An attendant lifts a 22.5 kg robot, with water still in it, out of a pool by a strap at its front. The strap cuts into the hand, so it needs a grip.

- The strap is polyester webbing, 10 x 3 mm where the hand goes. That straight stretch is 120 mm long, and the strap is continuous from bolt to bolt.
- Zero is the middle of the straight stretch. A lifting line is tied round the strap on one side and needs 12 mm of bare webbing between the grip's end and the end of the stretch.
- The edge of the robot's deck lies 42 mm behind the strap's centreline; at least 30 mm must stay free for fingers.
- Pull up to 660 N, which the webbing carries.
- A full hand's width, sure to hold when wet, and unable to slide along the strap.
- Pool water and sun. Yearly need: 500.

The webbing carries the pull, so the grip only spreads it over the hand. I mould EPDM straight round the strap. EPDM hardly bonds to bare polyester, so the middle 90 mm of the strap is first coated with a bonding agent made for this pair. The grip then can't slide, and the strap needs no cut or joint.

The grip is 90 mm long, enough for most hands, and leaves 15 mm of bare webbing on each side for the line. The core is 15 mm across, which keeps about 2.3 mm of rubber over the corners of the strap. Nine rounded ribs bring it to about 19 mm and give hold when wet. The deck edge is then about 32 mm from the ribs.

At 660 N the hand sees about 660 / (90 x 19) = 0.4 MPa. The shape is round about the strap, so the mould parts through its middle and the ribs release without side cores.

The model, in FreeCAD:

```python
"""Handle. The ribbed grip, moulded over the webbing; origin on the deck, between the bolts."""

import math

import FreeCAD as App
import Part
from FreeCAD import Vector

HANDLE_REACH = 60
GRIP_D, GRIP_L, GRIP_END, GRIP_RIB_D, GRIP_RIBS = 15, 84, 3, 19, 9
WEBBING_T = 3                                           # two plies
WEBBING_CORE, WEBBING_TURN = 10, 60                     # it runs folded through the grip, and turns toward the bolts beyond it


def outline(corners, origin):
    """A closed face through (u, v) or (u, v, radius); the first corner is sharp."""
    points = [origin + Vector(c[0], c[1], 0) for c in corners]
    edges, last = [], points[0]
    for i in range(1, len(corners)):
        corner = points[i]
        if len(corners[i]) == 2:
            edges.append(Part.LineSegment(last, corner).toShape())
            last = corner
            continue
        radius = corners[i][2]
        back = (points[i - 1] - corner).normalize()
        ahead = (points[(i + 1) % len(points)] - corner).normalize()
        inward = (back + ahead).normalize()
        half = back.getAngle(ahead) / 2
        start = corner + back * (radius / math.tan(half))
        middle = corner + inward * (radius / math.sin(half) - radius)
        stop = corner + ahead * (radius / math.tan(half))
        edges.append(Part.LineSegment(last, start).toShape())
        edges.append(Part.Arc(start, middle, stop).toShape())
        last = stop
    edges.append(Part.LineSegment(last, points[0]).toShape())
    return Part.Face(Part.Wire(edges))


end, rib = GRIP_L / 2 + GRIP_END, GRIP_L / GRIP_RIBS
ribs = []
for k in range(GRIP_RIBS):
    ribs += [
        (-GRIP_L / 2 + k * rib + 1, GRIP_D / 2),
        (-GRIP_L / 2 + (k + 0.5) * rib, GRIP_RIB_D / 2 + 0.6, 2.5),
        (-GRIP_L / 2 + (k + 1) * rib - 1, GRIP_D / 2),
    ]
grip = Vector(0, -HANDLE_REACH, WEBBING_T / 2)
profile = outline([(-end, 0), (-end, GRIP_D / 2, 1.5), *ribs, (end, GRIP_D / 2, 1.5), (end, 0)], grip)
handle = profile.revolve(grip, Vector(1, 0, 0), 360)

webbing = Part.makeBox(2 * WEBBING_TURN, WEBBING_CORE, WEBBING_T,
                       Vector(-WEBBING_TURN, -HANDLE_REACH - WEBBING_CORE / 2, 0))

result = handle.cut(webbing)
Part.show(result)
```
